- Top end of a robot's upper arm; holds the elbow drive.
- Datum: where the elbow axis (y) crosses the tube's axis (z).
- Tube flange under z = −70: Ø92, spigot 70 × 15, six M6 on 80, 5 mm dowel.
- Drive plate on y = −48: Ø112, spigot 86 × 3, held with the reducer by twelve M4 on 102. The Ø110 reducer lies beyond it.
- The motor, 60 square and 80 across corners, passes along the axis and out at +y.
- A sheet cover round the motor seats on y = 32: Ø100, four M3 on 92.
- Cables come up the tube. Some leave by an M25 conduit elbow toward +x at z = −38.
- A lug 24 wide meets the forearm's buffers 67 from the axis at y = −79, with 5 kN.
- A tab on the forearm passes the lug's end, with its face at y = −89.5. Both are notched for a 3 mm gauge blade, which sets the elbow's zero.
- Elbow torque 157 N m at peak; 0.8 kN m sideways in a crash.
- Dusty workshop; 200 a year.

The motor has to pass through and the cables have to get round it, which calls for a cored body. I sand-cast it in A356, harden it to T6 and mill it from four sides.

The tunnel is Ø83, which gives the motor's corners 1.5 mm. The drum is R 57 outside, so about 15 mm of metal stays round the tunnel for the M4 threads on 102. The neck narrows to the Ø92 flange seat and is cored at Ø58 for the cables. A Ø38 boss carries the M25 thread.

The stop lug must reach 40 mm past the drive's face and stay outside the reducer, so it can't be short. It is 24 thick between the buffers and flares to 36 at its root. I estimate 125 MPa there at 5 kN, against a yield of 165; a hit test must confirm it.

The part in build123d (millimetres):

```python
"""Elbow bracket."""

import math
from dataclasses import dataclass
from build123d import *

J3_RANGE = (75, 60)
OVERRUN = 1.5  # the buffers touch this many degrees past the range
NOTCH_W, NOTCH_DEPTH = 3, 2  # a 3 gauge blade enters the two notches of a joint at its zero
PITCH = {3: 0.5, 4: 0.7, 5: 0.8, 6: 1, 8: 1.25, 10: 1.5, 16: 1.5, 20: 1.5, 25: 1.5, 32: 1.5}
TIGHT = 0.02  # a dowel's hole or a bearing's journal grips by this much, and a dowel's other hole is this much over
LEAD = 0.5  # lead-in chamfer
DRAFT = 2
LUG_BLEND = 3  # at the roots of the stops' cast lugs, bosses and rib


@dataclass(frozen=True)
class ConduitElbow:
    """It seats on z = 0 and bends toward +x. A lock nut on its stub, or a flange, keeps its heading."""
    conduit: float
    body: int
    way: int
    bend: int  # radius
    angle: int = 90
    stub: tuple = ()  # thread and length
    ears: tuple = ()  # circle of the flange's two M4 screws, and the angle of the first
    gland: bool = False
    sleeve: int = 0  # the hole in the bracket that its spigot lines


@dataclass(frozen=True)
class Stop:
    """A lug that runs between two buffers, each on a cast boss."""
    r: int  # of the buffers, from the joint's axis
    y: int  # of the buffers
    lug: int  # its thickness
    buffer: tuple  # diameter, length and thread
    ends: tuple  # where the lug points when it touches, anticlockwise from +x as seen from the near side
    boss: tuple  # its corners: along the lug, across it, and radius


@dataclass(frozen=True)
class Wave:
    """Hat-type strain wave unit. Its mounting face is z = 0, and the output looks to +z."""
    size: int
    ratio: int
    od: int
    ring_l: int
    pcd: int
    count: int
    screw: int
    out_d: int
    length: float
    out_pcd: int
    out_count: int
    dowel: tuple  # diameter and length of the pin that clocks the link to the output
    flex_d: int
    pilot: int
    hub: int
    seal: tuple  # outside and width of the lip seal on the hub
    cord: float
    grams: int


WAVE_25 = Wave(25, 100, 110, 20, 102, 12, 4, 85, 32, 77, 16, (4, 12), 64, 50, 24, (35, 6), 1.5, 1310)
FLANGE_PCD = 80
FLANGE_SPIGOT_D = 70
FLANGE_SPIGOT_L = 15
FLANGE_KEY = (5, 12)
FLANGE_KEY_ANGLE = 30
SOCKET_CORE = 58
ELBOW_BOTTOM, ELBOW_R, ELBOW_Y, ELBOW_BACK_R = -70, 57, (-48, 32), 50  # from the crossing of J3 and the tube's axis
ELBOW_NECK = [(-6, 51, -43, 26, 3.2), (-22, 50, -44, 30, 2.8), (-38, 48, -45, 38, 2.4), (-54, 46.5, -46, 44.5, 2.1), (-70, 46, -46, 46, 2)]
ELBOW_TUNNEL, ELBOW_SEAT, ELBOW_COVER_PCD, ELBOW_OUTLET = 83, 86, 92, (-38, 54, 38)  # outlet: z, x, boss
J3_ADAPTER_SPIGOT = 3
J3_STOP = Stop(67, 79, 24, (16, 12, 5), (90 + J3_RANGE[0] + OVERRUN, 90 - J3_RANGE[1] - OVERRUN), ((56, 21, 3), (78, 21, 3), (72, 38, 8), (43, 46, 3)))
ELBOW_LUG, ELBOW_SPOT_D = [(-88, 53, 3), (-40, 49, 0), (-6, 49, 0), (-42, 77, 20), (-88, 77, 4)], 116  # of the J3 stop, in y and z
ELBOW_LUG_ROOT, ELBOW_LUG_FLARE, ELBOW_LUG_FLARE_R = 36, (-68, -54), 10  # behind the buffers the lug thickens to its root, between these y
CONDUITS = {"pedestal": 34.5, "J1": 28.5, "J2": 25, "J3": 25, "J4": 15.8}  # PA12, for flexing at three diameters; their leads fill about half of them
STUB_L = 9
LONG_STUB_L = 15
ELBOWS = {"J1": ConduitElbow(CONDUITS["J1"], 36, 24, 28, ears=(50, 60)), "turret": ConduitElbow(CONDUITS["J2"], 43, 26, 25, ears=(60, 120), gland=True, sleeve=30),
          "J2": ConduitElbow(CONDUITS["J2"], 33, 20, 28, 45, (25, STUB_L)), "J3": ConduitElbow(CONDUITS["J3"], 33, 20, 24, stub=(25, LONG_STUB_L)),
          "J4": ConduitElbow(CONDUITS["J4"], 21, 12, 18, stub=(16, LONG_STUB_L))}
UP, DOWN, FAR, NEAR = Location(), Rot(180, 0, 0), Rot(-90, 0, 0), Rot(90, 0, 0)
BACK = Location(Plane((0, 0, 0), (0, 1, 0), (1, 0, 0)))


def lift(z):
    return Pos(0, 0, z)


def spaced(count, first=0):
    return [first + 360 * k / count for k in range(count)]


def ring(place, pcd, angles):
    return [place * Rot(0, 0, a) * Pos(pcd / 2, 0, 0) for a in angles]


@dataclass
class Holes:
    """Like holes. Each place lies at a mouth, with its z out of the metal. kind: drill, flat, ream, tap or sink."""
    name: str
    places: list
    d: float
    depth: float
    kind: str = "drill"
    through: bool = False
    fine: float = 0  # the pitch, if it isn't the coarse one

    @property
    def pitch(self):
        return self.fine or PITCH[self.d]

    @property
    def drill(self):
        if self.kind == "tap":
            return round(self.d - self.pitch + 0.001, 1)
        return round(self.d - 0.2, 1) if self.kind == "ream" else self.d

    @property
    def drilled(self):
        if self.through or self.kind not in ("tap", "ream"):
            return self.depth
        return self.depth + (2 * self.pitch if self.kind == "tap" else 0.6)


def cut(*groups):
    """Takes these holes out of the part that is being built."""
    for holes in groups:
        with Locations(holes.places):
            if holes.kind == "sink":
                Cone(0, holes.d / 2, holes.d / 2, align=(Align.CENTER, Align.CENTER, Align.MAX), mode=Mode.SUBTRACT)
            else:
                Cylinder(holes.d / 2, holes.depth, align=(Align.CENTER, Align.CENTER, Align.MAX), mode=Mode.SUBTRACT)
            if holes.drilled > holes.depth:
                Cylinder(holes.drill / 2, holes.drilled, align=(Align.CENTER, Align.CENTER, Align.MAX), mode=Mode.SUBTRACT)


@dataclass
class Notch:
    """A zero notch. Its place lies in the face, with z out of the metal, and it runs along x."""
    place: Location
    length: float
    depth: float = NOTCH_DEPTH


def notch(*notches):
    for mark in notches:
        with BuildSketch(Plane(mark.place)) as slot:
            with Locations((mark.length / 2, 0)):
                SlotCenterToCenter(mark.length, NOTCH_W)
        extrude(slot.sketch, amount=-mark.depth, mode=Mode.SUBTRACT)


def broken(outline):
    """An outline of (r, z) corners; a third number chamfers that corner."""
    points = []
    for before, here, after in zip(outline[-1:] + outline[:-1], outline, outline[1:] + outline[:1]):
        size = here[2] if len(here) > 2 else 0
        for other in (before, after) if size else (after,):
            share = size / math.dist(here[:2], other[:2])
            points.append((here[0] + (other[0] - here[0]) * share, here[1] + (other[1] - here[1]) * share))
    return points


def turned(outline, place=UP, mode=Mode.ADD):
    """Revolves an (r, z) outline about the z of place."""
    with BuildSketch(Plane(place * NEAR)) as section:
        Polygon(*broken(outline), align=None)
    revolve(section.sketch, Axis(place.position, Plane(place).z_dir), mode=mode)


def rod(d, z0, z1, place=UP, mode=Mode.ADD):
    with Locations(place * lift((z0 + z1) / 2)):
        Cylinder(d / 2, abs(z1 - z0), mode=mode)


def bore(d, z0, z1, place=UP):
    rod(d, z0, z1, place, Mode.SUBTRACT)


def seat(d, depth, place, lead=LEAD):
    """A bore with a lead-in, from the face at place down."""
    turned([(0, -depth), (d / 2, -depth), (d / 2, -lead), (d / 2 + lead, 0), (0, 0)], place, Mode.SUBTRACT)


def rounded(outline):
    """A sketch through (u, v, radius) corners."""
    with BuildSketch() as sketch:
        Polygon(*[corner[:2] for corner in outline], align=None)
        for u, v, radius in outline:
            if radius:
                fillet(sketch.vertices().sort_by_distance((u, v, 0))[0], radius)
    return sketch.sketch


def inside_corners(part):
    """The edges at which two faces meet in a hollow crease."""
    found, rims = [], [(face, face.edges()) for face in part.faces()]
    for edge in part.edges():
        normals = [face.normal_at(edge @ 0.5) for face, rim in rims if edge in rim]
        if len(normals) == 2 and normals[0].dot(normals[1]) < 0.995 and part.solid().is_inside(edge @ 0.5 + (normals[0] - normals[1]).normalized() * 0.3):
            found.append(edge)
    return found


def wave_screws(wave, place, first=0):
    return ring(place, wave.pcd, spaced(wave.count, first))


SLOPE = math.tan(math.radians(DRAFT))


def oval(a, b, fullness=2):
    """An ellipse at fullness 2, and squarer above it."""
    def reach(angle):
        return (abs(math.cos(angle)) ** fullness + abs(math.sin(angle)) ** fullness) ** (-1 / fullness)

    angles = [math.radians(angle) for angle in spaced(24, 90)]
    with BuildSketch() as section:
        with BuildLine():
            Spline(*[(a * reach(t) * math.cos(t), b * reach(t) * math.sin(t)) for t in angles], periodic=True)
        make_face()
    return section.sketch


def neck(rows):
    """A tube socket, from inside its barrel to its round end."""
    loft([Plane((0, (near + far) / 2, z)) * oval(half, (far - near) / 2, fullness) for z, half, near, far, fullness in rows])


def barrel(r, near, belly, back_r, far):
    """A drum about y that rounds off from belly to far."""
    with BuildSketch() as section:
        with BuildLine():
            Polyline((back_r, far), (0, far), (0, near), (r, near), (r, belly))
            TangentArc((r, belly), (back_r, far), tangent=(0, 1))
        make_face()
    revolve(section.sketch, Axis.Y)


def socket_holes(face):
    return (Holes("TUBE FLANGE", ring(face, FLANGE_PCD, spaced(6)), 6, 13, "tap"),
            Holes("CLOCKING DOWEL", ring(face, FLANGE_PCD, [FLANGE_KEY_ANGLE]), FLANGE_KEY[0] - TIGHT, 7, "ream"))


ELBOW_FACE, ELBOW_BACK, ELBOW_SOCKET = Pos(0, ELBOW_Y[0], 0) * NEAR, Pos(0, ELBOW_Y[1], 0) * FAR, lift(ELBOW_BOTTOM) * DOWN
ELBOW_OUTLET_AT = Pos(ELBOW_OUTLET[1], 0, ELBOW_OUTLET[0]) * BACK
ELBOW_RING = Holes("J3 REDUCER", wave_screws(WAVE_25, ELBOW_FACE), 4, 12, "tap")
ELBOW_COVER = Holes("COVER", ring(ELBOW_BACK, ELBOW_COVER_PCD, spaced(4, 45)), 3, 8, "tap")
ELBOW_CONDUIT = Holes("CONDUIT", [ELBOW_OUTLET_AT], ELBOWS["J3"].stub[0], 28, "tap", True)
ELBOW_FLANGE, ELBOW_KEY = socket_holes(ELBOW_SOCKET)
ELBOW_NOTCH = Notch(Pos(0, ELBOW_LUG[0][0], ELBOW_SPOT_D / 2 - 2) * NEAR * Rot(0, 0, 90), ELBOW_LUG[-1][1] - ELBOW_SPOT_D / 2 + 4)


def elbow_lug():
    """The lug of the J3 stop. It is thickest where the adapter's face is milled in under it."""
    (start, end), tip, tail = ELBOW_LUG_FLARE, ELBOW_LUG[0][0] - 1, ELBOW_LUG[2][0] + 1
    flank = [(J3_STOP.lug / 2, tip, 0), (J3_STOP.lug / 2, start, ELBOW_LUG_FLARE_R), (ELBOW_LUG_ROOT / 2, end, ELBOW_LUG_FLARE_R), (ELBOW_LUG_ROOT / 2, tail, 0)]
    with BuildPart() as lug:
        extrude(Plane.YZ * rounded(ELBOW_LUG), amount=ELBOW_LUG_ROOT / 2 + 1, both=True, taper=DRAFT)
        extrude(rounded([*flank, *[(-x, y, radius) for x, y, radius in flank[::-1]]]), amount=2 * ELBOW_R, mode=Mode.INTERSECT)
    return lug.part


def elbow_skin():
    with BuildPart() as skin:
        barrel(ELBOW_R, ELBOW_Y[0], ELBOW_Y[0] + 18, ELBOW_BACK_R, ELBOW_Y[1])
        neck(ELBOW_NECK)
        turned([(0, -22), (ELBOW_OUTLET[2] / 2 + 22 * SLOPE, -22), (ELBOW_OUTLET[2] / 2, 0), (0, 0)], ELBOW_OUTLET_AT)
        add(elbow_lug())
        fillet([e for e in inside_corners(skin.part) if e.center().Z > 0 and e.center().Y > ELBOW_Y[0] + 1], LUG_BLEND)
    return skin.part


def elbow_room(out=0):
    with BuildPart() as room:
        rod(ELBOW_TUNNEL, ELBOW_Y[0] - out, ELBOW_Y[1] + out, FAR)
        rod(SOCKET_CORE, ELBOW_BOTTOM - out, 0)
    return room.part


with BuildPart() as bracket:
    add(elbow_skin())
    add(elbow_room(), mode=Mode.SUBTRACT)
    bore(ELBOW_SPOT_D, 0, ELBOW_Y[0] - ELBOW_LUG[0][0], ELBOW_FACE)
    seat(ELBOW_SEAT, J3_ADAPTER_SPIGOT + 1, ELBOW_FACE)
    bore(2 * ELBOW_BACK_R + 1, 0, 20, ELBOW_BACK)
    seat(FLANGE_SPIGOT_D, FLANGE_SPIGOT_L + 1, ELBOW_SOCKET)
    cut(ELBOW_RING, ELBOW_COVER, ELBOW_CONDUIT, ELBOW_FLANGE, ELBOW_KEY)
    notch(ELBOW_NOTCH)

result = bracket.part
```
